A slide with a 10 mm vertical stroke needs a vane that trips one light barrier at each end of its travel. Take the slide's lower M2.5 screw as datum, with the slide at the bottom: a second screw is 10 mm above it, and the beams lie 1 mm below and 20 mm above. Both barriers have a slot 3 mm wide, centred 16.5 mm in front of the screws; the slot starts 6.4 mm behind the mounting face and ends at 12.9. The trip points must be adjustable at assembly by at least 1.5 mm either way. Build rate: 150 a year.

Two beams 21 mm apart and a 10 mm stroke call for two edges 11 mm apart. I give each its own tab, 4 mm high: the lower tab's bottom edge meets the lower beam at the bottom of the stroke, and the upper tab's top edge meets the upper beam at the top.

Both tabs reach forward from one plate of 16 x 34 mm and bend through 90° into the slots. Sheet of 0.8 mm leaves 1.1 mm on each side in the slot, and the tips stop 1.4 mm short of its floor.

The screws pass through upright slots 2.9 mm wide, which let the flag move 2 mm up or 3 mm down. Both trip points move together; their spacing is fixed by the laser cut.

Mild steel is opaque, cheap and folds well; it is blackened to reflect little light.

The model, in FreeCAD:

```python
"""Flag, drawn where it stands in the machine with the slide at the bottom.

x runs from the mounting face into the barriers' slots, y to the rear, z up.
The datum, the slide's lower screw, meets the mounting face at (-15, -55, 250).
"""

import math
import FreeCAD as App
import Part
from FreeCAD import Vector

PISTON_STROKE = 10
PISTON_RAIL_Y = 55
FLAG_X = -15
FLAG_T = 0.8
FLAG_TAB = 4
FORK_Y = -71.5
FORK_ZS = (249, 270)
X, Z = Vector(1, 0, 0), Vector(0, 0, 1)


def slot(x, y, a, b, width, depth):
    """A round-ended slot between two centres."""
    r = width / 2
    p1, p2 = Vector(x, y - r, a), Vector(x, y + r, a)
    p3, p4 = Vector(x, y + r, b), Vector(x, y - r, b)
    wire = Part.Wire([
        Part.Arc(p1, Vector(x, y, a - r), p2).toShape(),
        Part.LineSegment(p2, p3).toShape(),
        Part.Arc(p3, Vector(x, y, b + r), p4).toShape(),
        Part.LineSegment(p4, p1).toShape(),
    ])
    return Part.Face(wire).extrude(X * depth)


def folded(start, corner, end, t, z, height):
    """A strip of sheet that runs along -y from start, bends at the corner and runs along x to end."""
    x, y = corner
    cx, cy = x + 2 * t, y + 2 * t  # the bend's centre, with an inner radius of t
    k = math.sqrt(0.5)
    points = [
        Vector(x, start, z),
        Vector(x, cy, z),
        Vector(cx, y, z),
        Vector(end, y, z),
        Vector(end, y + t, z),
        Vector(cx, y + t, z),
        Vector(x + t, cy, z),
        Vector(x + t, start, z),
    ]
    outer = Vector(cx - 2 * t * k, cy - 2 * t * k, z)
    inner = Vector(cx - t * k, cy - t * k, z)
    wire = Part.Wire([
        Part.LineSegment(points[0], points[1]).toShape(),
        Part.Arc(points[1], outer, points[2]).toShape(),
        Part.LineSegment(points[2], points[3]).toShape(),
        Part.LineSegment(points[3], points[4]).toShape(),
        Part.LineSegment(points[4], points[5]).toShape(),
        Part.Arc(points[5], inner, points[6]).toShape(),
        Part.LineSegment(points[6], points[7]).toShape(),
        Part.LineSegment(points[7], points[0]).toShape(),
    ])
    return Part.Face(wire).extrude(Z * height)


def make_flag():
    face, y = FLAG_X - FLAG_T, -PISTON_RAIL_Y
    flag = Part.makeBox(FLAG_T, 16, 271 - 237, Vector(face, y - 8, 237))
    flag = flag.makeFillet(1, [e for e in flag.Edges if e.BoundBox.XLength > FLAG_T / 2])
    tabs = []
    for z in (FORK_ZS[0] + FLAG_TAB / 2, FORK_ZS[1] - PISTON_STROKE - FLAG_TAB / 2):  # a tab's edge meets its beam at each end of the stroke
        tabs.append(folded(y - 7, (face, FORK_Y - FLAG_T / 2), -3.5, FLAG_T, z - FLAG_TAB / 2, FLAG_TAB))
    flag = flag.multiFuse(tabs).removeSplitter()
    for a, b in ((248, 253), (258, 267), (240.5, 242.5)):
        flag = flag.cut(slot(face - 1, y, a, b, 2.9, FLAG_T + 2))
    return flag


result = make_flag()
Part.show(result)
```
